The engraver's steel lid swings open on a horizontal axis and has to lean back safely. We need the piece that it leans on, one near each side of the lid.

Datum: the pivot axis, with distances to the rear and upward. The rest stands on the cabinet's top bridge, a 1 mm steel sheet whose face is 6 mm above the axis and flat from 14 to 70 mm behind it. The lid's outer face lies 6 mm off the axis and must stop when it has turned 125° from horizontal. Just inside each end the lid has a 3 mm strip on edge under its skin; bear there. Without a rest, the lid would go on to 130° and hit the bridge's front edge.

At rest the lid presses with about 30 N on each piece. Allow 250 N for a lid thrown open. Indoors, some smoke. 3,000 a year.

The lid has to be caught on a line, in the plane of its stiff edge strip, so a plate standing on edge is enough. I cut it from 3 mm DC01 steel, as thick as the strip that it meets, weld it to the bridge and coat it with the cabinet.

Its upper front edge is the lid's own outer face turned through 125°. It runs from 30 to 42 mm out from the axis, but the rounded top corner takes the last 4 mm, so it touches from 30 to 38 mm, which spreads the blow over 8 mm. From there the plate slopes down to a long tail at the rear, because the lid pushes backward. The base is 50 mm long, from 20 to 70 mm behind the axis, and stays on the flat of the bridge.

Of the 250 N, about 205 N acts to the rear, some 20 mm up. On a section of 3 × 50²/6 = 1250 mm³ that is about 3 MPa, so the plate is far from its limit. The top corner is rounded to 4 mm.

CAD program (CadQuery, mm):

```python
"""Lid rest. It stands on the bridge, behind an edge strip of the open lid.

Drawn in the cabinet's coordinates, y to the rear and z up: the pivot axis is at y = 328.2, z = 256.
"""

from math import cos, radians, sin
import cadquery as cq

TOP = 262
T = 1
BRIDGE_FRONT, BRIDGE_REAR = 340, 400
LID_OPEN = 125
COVER_OPEN = 130
PIVOT_Z = TOP - 6
PIVOT_Y = BRIDGE_FRONT + 2 * T - (6 + 2 * T - (6 - 2 * T) * cos(radians(COVER_OPEN))) / sin(radians(COVER_OPEN))
DOUBLER = 3
OPEN = cq.Location((0, PIVOT_Y, PIVOT_Z), (1, 0, 0), -LID_OPEN) * cq.Location((0, -PIVOT_Y, -PIVOT_Z))

seat = [(OPEN * cq.Location((0, PIVOT_Y - reach, TOP))).toTuple()[0] for reach in (42, 30)]
rest = (
    cq.Workplane("YZ")
    .polyline([(BRIDGE_FRONT + 8, TOP), (BRIDGE_REAR - 2 * T, TOP), *[(y, z) for _, y, z in seat]])
    .close()
    .extrude(DOUBLER)
    .edges("|X")
    .edges(">Z")
    .fillet(4)
)

result = rest
```
